This plate closes the top of a hollow ram that carries a robot. If the ram's drive fails, a hoist lifts ram and robot by two eye bolts in this plate.

- Ram: square tube, 260 mm outside and 244 mm inside.
- Hoisted mass: 730 kg, straight up.
- Eye bolts: M16, thread 27 mm long, 150 mm apart on the ram's middle line that runs from front to back.
- A bar 50 x 220 x 16 mm is welded underneath along that line and tapped together with the plate.
- Guide blocks are slid on to the ram's rear rails from above. Their path begins 159 mm behind the ram's axis.
- The rails lie on two seats, each 50 mm wide and 20 mm thick, welded to the tube's rear face before the plate goes on. The seats' top ends are level with the tube's.
- Dust must stay out of the ram.
- Quantity: 60 a year.

Each eye bolt pulls with 730 x 9.81 / 2 = 3.6 kN, 47 mm from the nearest inside wall. If the load spreads at 45°, a strip 94 mm wide carries it. In a 12 mm plate that means 168,000 / (94 x 12² / 6) = 74 MPa, even without the bar's help. So 12 mm of S235 is ample for bending.

The thread length also decides the thickness. Plate and bar together are 28 mm, one more than the eye bolt's thread, so it engages fully. Both M16 holes are tapped through plate and bar after welding, which keeps the threads in line.

The plate is 280 mm square with 8 mm corner radii, laser-cut. It stands 10 mm over the tube all round, as a ledge for a fillet weld that also seals the top. The two rail seats fill the space under the ledge, so there the weld runs along the plate's edge instead, on the seats' ends, which reach 10 mm further out. With 5 mm legs it stays 5 mm short of the rails. At 140 mm from the axis the plate stays 19 mm clear of the guide blocks' path, and the weld on the seats 14 mm.

The model, in CadQuery:

```python
"""Ram lid."""

import cadquery as cq

RAM_LID = (280, 12)
EYE_PITCH = 150
EYE = 16

EYES = [(0, side * EYE_PITCH / 2) for side in (-1, 1)]

w, t = RAM_LID
result = (
    cq.Workplane("XY")
    .box(w, w, t, centered=(True, True, False))
    .edges("|Z")
    .fillet(8)
    .cut(cq.Workplane("XY").pushPoints(EYES).circle(EYE / 2).extrude(t))
)
```
